This foot holds one end of a live heat sink above an earthed steel tray. Twelve go in each unit, 12,000 a year.

Take the datum on the tray, under the sink's end face and in line with its screw hole. The sink's underside is 21 mm up and reaches at least 16.5 to each side; the hole is M6, 14 deep, 20 mm inward. The tray has an M6 stud 29 mm outward; its nut goes on from above.

The sink is at up to 575 V. Keep 9.5 mm through air and 12.7 mm over surfaces to the tray, counting your fixings. A short circuit pulls or presses each foot with about 1.3 kN. The sink can pass 70 C; the foot must not feed a flame.

Stay within 45 mm outward of the datum, 45 wide, and 55 high in front of the sink.

Insulation, strength and 12,000 pieces a year point to injection-moulded, flame-retardant nylon with 30% glass.

The seat is 21 high and runs 39 under the sink. An M6 bolt goes up from inside it through a 3 mm roof. With two 1.6 mm washers and a 4 mm head, live metal ends 10.8 above the tray; over the surface it is more than 20 mm.

The underside is cored to walls of 3, with a 2.5 rib on each side of the bolt's bay, so the moulding cools evenly. Draft is 0.6 degrees.

The toe, 8 high, takes the tray's stud. Solid, it would sink and warp, so four slots leave five ribs of 3.8 under a 4 mm top. The load acts 17 mm from the heel: 1,300 x 17 / 231 mm3 gives about 95 MPa. That is high for damp, warm nylon and must be tested. The heel rises to 38 in front of the sink's end. With one open hollow behind the toe, the same 22,100 N mm would meet only its 3 mm front wall (33 x 3² / 6 = 50 mm3) and the feet of two 3 mm side walls (2 x 3 x 8² / 6 = 64 mm3). That is some 190 MPa, more than damp nylon bears. So the toe's five ribs run on, 3.8 thick, through the heel's hollow and up to its top; the outer two are its side walls. At the back of the hollow the moment has grown to 1,300 x 26 = 33,800 N mm, but even the lower half of the ribs (5 x 3.8 x 19² / 6 = 1,143 mm3) bears it at about 30 MPa. Under a pull it grows on to the sink's bolt, 49 mm from the stud: 1,300 x 49 = 63,700 N mm. There the seat has only its 3 mm roof, less the bolt's hole, and two 3 mm side walls, together 594 mm3, so the feet of these walls are squeezed at about 107 MPa. That is more than in the toe, and must be tested with it.

The steel cores between these ribs are slim, 3.5 x 6 and 35 long. The mould is gated on the foot's middle line, at the seat's inner end, so that the melt comes along the ribs and presses both sides of each core nearly alike.

The part in build123d (millimetres):

```python
"""Foot."""

from build123d import *

MOUNT_D = 7  # clears M6
FOOT_TOE, FOOT_HEEL, FOOT_SEAT = (41, 8), (12, 38), (39, 21)  # reach from the sink's end, height
FOOT_WALL, FOOT_STUD, FOOT_SCREW, DRAFT = 3, 29, 20, 0.6
FOOT_RIB, FOOT_BAY = 2.5, 9  # a rib on each side of the bolt
TOE_TOP, TOE_SLOT, TOE_PITCH = 4, 3.5, 7.3  # four slots leave five ribs of 3.8, which run on through the heel
SINK_W = 33

(toe, toe_h), (heel, heel_h), (seat, seat_h), wall = FOOT_TOE, FOOT_HEEL, FOOT_SEAT, FOOT_WALL
inner = SINK_W - 2 * wall
steps = [(-toe, seat, toe_h, SINK_W, 0), (-heel, seat, seat_h, SINK_W, 0), (-heel, 0, heel_h, SINK_W, 0)]
bays = ((0, FOOT_SCREW - FOOT_BAY - FOOT_RIB), (FOOT_SCREW - FOOT_BAY, FOOT_SCREW + FOOT_BAY), (FOOT_SCREW + FOOT_BAY + FOOT_RIB, seat - wall))
slots = ((wall - toe, -heel, toe_h - TOE_TOP), (wall - heel, -wall, heel_h - wall))  # in the toe, and in line with them in the heel
cores = [*[(*bay, seat_h - wall, inner, 0) for bay in bays],
         *[(*slot, TOE_SLOT, (i - 1.5) * TOE_PITCH) for slot in slots for i in range(4)]]  # ribs stand between them
with BuildPart() as foot:
    for blocks, mode in ((steps, Mode.ADD), (cores, Mode.SUBTRACT)):
        for start, end, height, width, y in blocks:
            with BuildSketch(), Locations(((start + end) / 2, y)):
                RectangleRounded(end - start, width, 1.5)
            extrude(amount=height, taper=DRAFT, mode=mode)
    fillet([edge for face in foot.faces().filter_by(Plane.XY) if face.normal_at().Z < 0 < face.center().Z - 1 for edge in face.edges()], 1)
    with Locations((-FOOT_STUD, 0), (FOOT_SCREW, 0)):
        Hole(MOUNT_D / 2)

result = foot.part
```
